Design the floor, back and ceiling of a hot cell's chamber, which is wiped down with disinfectant. Datum: mid-width, front edge, inner floor face (x, y, z in mm). Inside it is 850 wide, 590 deep and 719 high. Flat sides are welded to both ends, and the front edge meets a door seal. Lead lies under the floor, 5 below its inner face.

Through the floor pass tubes of 63.5 at (0, 505), 38 at (±190, 395) and 10 at (−330, 555). Ducts of 150 bore are welded on the ceiling at (−60, 280) and (60, 500); the second opens inside a filter gasket spanning y 443 to 567. Four M20 stems pass at x ±55 and ±165, y 135.

A duct 400 wide and 40 deep outside covers the back from z 15 to 615. It must draw 600 m³/h off the floor and return it through a 270 x 120 opening centred at z 532. 20 a year.

Disinfectant and wiping call for 316 stainless and few seams. One 3 mm sheet, cut by laser and folded twice, makes floor, back and ceiling, so the only long seams inside are at the two sides. The folds have a 10 mm inside radius that a cloth can follow. At 3 mm the floor also stays 2 mm clear of the lead.

All openings are cut in the flat. Tube holes have 0.5 to 1 mm of room on the diameter. The exhaust's hole is a 148 mm circle cut off straight at front and back, 120 mm across, so that it stays inside the filter's gasket.

Air leaves through 19 upright slots, 12 mm wide and 82 mm high, starting 21 mm above the floor. Together they open about 18,100 mm², more than the duct behind them, so they don't become the narrowest place. At 600 m³/h the air passes them at 9 m/s.

CAD program (CadQuery, mm):

```python
"""Liner wrap. The brief's datum lies at (0, 140, 1025) here; the axes run the same way."""

import cadquery as cq

DECK = (900, 920)
LEAD = 100
LINER = 3
CHAMBER = (850, 590, 680)
CHAMBER_FRONT = 140
FLOOR = DECK[1] + LEAD + 2 + LINER
PLENUM = 39
CEILING, CHAMBER_BACK = FLOOR + CHAMBER[2] + PLENUM, CHAMBER_FRONT + CHAMBER[1]
WELL_AT = (0, 645)
WELL = (63.5, 1.5)
CHUTE_AT = (190, 535)
CHUTE = (38, 1.5)
LINE_AT = (-330, 695)
LINE_TUBE = (10, 1)
DUCT, DUCT_AT, DUCT_Y = 154, 60, {1: (420, 410), -1: (640, 650)}  # DN150; the first y of each pair is that of the duct on the ceiling, the second isn't used here
CASSETTE = (300, 140, 260)
CASSETTE_Y = 645
CASSETTE_RIM = 8
CASSETTE_INLET = (270, 120)
RETURN_DUCT = (400, 40)
RETURN_Z = (1040, 1640)
RETURN_SLOT = (12, 70, 20)
UNITS_Y, UNIT_PITCH = 275, 110
CEILING_UNITS = {"Dose probe": (40, 60), "Chamber lamp": (90, 45), "Chamber camera": (50, 55), "Pressure sensor": (40, 45)}  # their M20 stems pass through the ceiling; their sizes aren't used here
FOAM_GAP = 3
SIDES = (-1, 1)


def chutes():
    return [(s * CHUTE_AT[0], CHUTE_AT[1]) for s in SIDES]


def ducts():
    return [(-s * DUCT_AT, DUCT_Y[s][0]) for s in SIDES]


def ceiling_units():
    return [((k - (len(CEILING_UNITS) - 1) / 2) * UNIT_PITCH, UNITS_Y) for k in range(len(CEILING_UNITS))]


def chamber_block(t, r):
    """The chamber's space grown by t at the floor, back and ceiling, with its back edges rounded."""
    return (
        cq.Workplane("XY", origin=(0, CHAMBER_FRONT, FLOOR - t))
        .box(CHAMBER[0], CHAMBER[1] + t, CEILING - FLOOR + 2 * t, centered=(True, False, False))
        .edges("|X and >Y")
        .fillet(r)
    )


def make_liner_wrap():
    """Slots at the foot of its back wall draw the air off the floor, into the return duct; that leads it up to the cassette."""
    (slot, length, pitch), outlet = RETURN_SLOT, CEILING - FOAM_GAP - CASSETTE[2] + cassette_inlet()
    (exhaust, inlet), foot, count = ducts(), RETURN_Z[0] + slot, int(RETURN_DUCT[0] / 2 / pitch) - 1
    wrap = chamber_block(LINER, 10 + LINER).cut(chamber_block(0, 10))

    # Ceiling
    ceiling = cq.Workplane("XY", origin=(0, 0, CEILING))
    mouth = (
        ceiling.center(0, CASSETTE_Y)
        .rect(CHAMBER[0], CASSETTE[1] - 2 * CASSETTE_RIM - 4)
        .extrude(LINER)
    )  # the exhaust's stays inside the cassette's gasket
    wrap = (
        wrap.cut(ceiling.pushPoints([exhaust]).circle((DUCT - 6) / 2).extrude(LINER).intersect(mouth))
        .cut(ceiling.pushPoints([inlet]).circle((DUCT - 6) / 2).extrude(LINER))
        .cut(ceiling.pushPoints(ceiling_units()).circle(20.4 / 2).extrude(LINER))
    )

    # Back wall
    back = cq.Workplane("XZ", origin=(0, CHAMBER_BACK + LINER, 0))
    wrap = wrap.cut(
        back.center(0, foot + length / 2)
        .rarray(pitch, 1, 2 * count + 1, 1)
        .slot2D(length + slot, slot, 90)
        .extrude(LINER)
    ).cut(back.center(0, outlet).rect(*CASSETTE_INLET).extrude(LINER).edges("|Y").fillet(4))

    # Floor
    floor = cq.Workplane("XY", origin=(0, 0, FLOOR - LINER))
    return (
        wrap.cut(floor.pushPoints([WELL_AT]).circle((WELL[0] + 1) / 2).extrude(LINER))
        .cut(floor.pushPoints([LINE_AT]).circle((LINE_TUBE[0] + 0.5) / 2).extrude(LINER))
        .cut(floor.pushPoints(chutes()).circle((CHUTE[0] + 1) / 2).extrude(LINER))
    )


def cassette_inlet():
    """Its height over the cassette's underside."""
    return CASSETTE_INLET[1] / 2 + 2 * CASSETTE_RIM


result = make_liner_wrap()
```
